- Where a bundle of motor leads enters or leaves a robot's castings, this part grips each lead and keeps it from chafing on metal.
- Leads: four of 8 mm and four of 6 mm, round and sheathed.
- Seat: a round pocket 45 mm across and 12 mm deep. Behind it a shoulder leaves a 40 mm opening.
- In front: a conduit fitting with a 35 mm bore is screwed down flat over the pocket.
- Motion: the leads bend and twist outside the part at every move of the arm. They must not creep through it or rub on each other inside it.
- Environment: workshop dust, traces of grease, 0 to 40 °C.
- Three per robot, 900 a year.

Gripping without hard edges calls for rubber, and NBR stands the grease. The disc is 12 mm thick to fill the pocket and 47 mm across, 2 mm more than its seat, so pressing it in squeezes it round the leads. Each lead has its own hole, 0.5 mm under its diameter: four of 7.5 mm and four of 5.5 mm.

Leads this tight cannot be drawn through closed holes by the metre. So every hole is slit to the rim through the full 12 mm, the centre one by way of an outer hole, and the leads are laid in from the side, the centre one first. Seven slits reach the rim, each 0.2 mm wide, and take 1.4 mm out of it. Pressing the disc into its seat shortens the rim by 6.3 mm, so the slits close.

One large lead runs through the centre. The other three lie on a radius of 9.6 mm and the four small ones on 10.8 mm. That leaves at least 2.1 mm of rubber between holes. The outermost hole edge is at radius 13.6, well inside the fitting's 17.5, so every lead passes clear of the edges of the fitting and the shoulder.

A plain disc needs no mould. At 900 a year it is cut from sheet by water jet, holes and slits included; a laser would char NBR this thick and give off toxic fumes.

The part in CadQuery (millimetres):

```python
"""Port clamp."""

import math
import cadquery as cq

PORT_SEAT = 45
CLAMP_T = 12


def polar(r, degrees):
    a = math.radians(degrees)
    return r * math.cos(a), r * math.sin(a)


FAN = 1.2
LEADS = {  # flexing servo cable, screened: its diameter, and its place in its bundle (up, across)
    "J3 power": (8, polar(8, 0)), "J4 power": (8, polar(8, 126)), "J5 power": (8, polar(8, 63)), "J6 power": (8, (0, 0)),
    "J3 encoder": (6, polar(9, 306)), "J4 encoder": (6, polar(9, 180)), "J5 encoder": (6, polar(9, 264)),
    "J6 encoder": (6, polar(9, 222))}
CLAMP_TIGHT, LEAD_TIGHT = 2, 0.5
PORT_CLAMP_D = PORT_SEAT + CLAMP_TIGHT
SLIT_W = 0.2  # the water jet's kerf
d = PORT_CLAMP_D
holes = [(FAN * up, -FAN * across, lead_d - LEAD_TIGHT) for lead_d, (up, across) in LEADS.values()]

clamp = cq.Workplane("XY").circle(d / 2).extrude(CLAMP_T)
for x, y, hole_d in holes:
    clamp = clamp.cut(cq.Workplane("XY").moveTo(x, y).circle(hole_d / 2).extrude(CLAMP_T))

# a slit from each hole straight out to the rim; the centre one's passes through an outer hole
for x, y, _ in holes:
    slit = (
        cq.Workplane("XY")
        .box(d, SLIT_W, CLAMP_T, centered=(False, True, False))
        .rotate((0, 0, 0), (0, 0, 1), math.degrees(math.atan2(y, x)))
        .translate((x, y, 0))
    )
    clamp = clamp.cut(slit)

result = clamp
```
